A bundle of cables and air hoses, 30 mm across, runs through the middle of a robot's forearm drive. It must be kept out of the grease there. This tube does that. It turns with the forearm at up to 37 rpm, while a seal in the fixed housing rubs on its rear end.

Measure from the front face of the ring that carries it. The ring has a 46 mm H7 bore, 27 mm long, and the tube is pressed in from the front against that face. The seal, for a 45 mm shaft and 8 mm wide, sits from 149 to 157 mm behind the face. In between, the tube passes a sleeve of 48 mm bore that spins at up to 890 rpm and must not touch it.

There is no load beyond the seal's friction and the cables' rubbing. 400 a year.

The seal fixes the outside at 45 mm, which also leaves 1.5 mm all round inside the spinning sleeve. A 3 mm wall gives a bore of 39 mm, so the 30 mm bundle has 4.5 mm round it to twist in. Both ends of the bore are chamfered by 1 mm to spare the cables.

It is turned from C45 tube, which can be hardened where the seal runs. That track is then ground.

The rear end lies 164 mm behind the face. Its last 4 mm taper by 1.2 mm in radius, to open the seal's lip during assembly, and the full diameter still runs 3 mm past the seal.

At the front, a seat 22 mm long and 46.08 mm across is pressed into the ring. A collar 55 mm across and 4 thick stops it at the right depth.

CAD program (CadQuery, mm):

```python
"""J4 cable tube."""

import cadquery as cq

PRESS = 0.08  # on the diameter of a pressed shaft

S4_SHAFT = 45
J4_MOTOR_X = 135
ROOT_X = 295


def bore_profile(diameter, start, end, lead=0.5):
    r = diameter / 2
    return [(r + lead, start), (r, start + lead), (r, end - lead), (r + lead, end)]


def cable_tube(shaft, length, wall, head):
    """The far end, at z = -length, runs in the seal; the head has the collar and the seat that is pressed in."""
    r = shaft / 2
    outside = [(r - 1.2, -length), (r, 4 - length), *head]
    inside = bore_profile(shaft - 2 * wall, -length, head[-1][1], 1)
    return (
        cq.Workplane("XZ")
        .polyline(outside + inside[::-1])
        .close()
        .revolve(360, (0, 0), (0, 1))
    )


J4_SEAT_R = (S4_SHAFT + 1 + PRESS) / 2
J4_SEAT = 22

tube = cable_tube(
    S4_SHAFT,
    ROOT_X - J4_MOTOR_X + 4,
    3,
    [
        (S4_SHAFT / 2, -J4_SEAT - 2),
        (J4_SEAT_R, -J4_SEAT),
        (J4_SEAT_R, 0),
        (S4_SHAFT / 2 + 5, 0),
        (S4_SHAFT / 2 + 5, 3),
        (S4_SHAFT / 2 + 4, 4),
    ],
)

result = tube
```
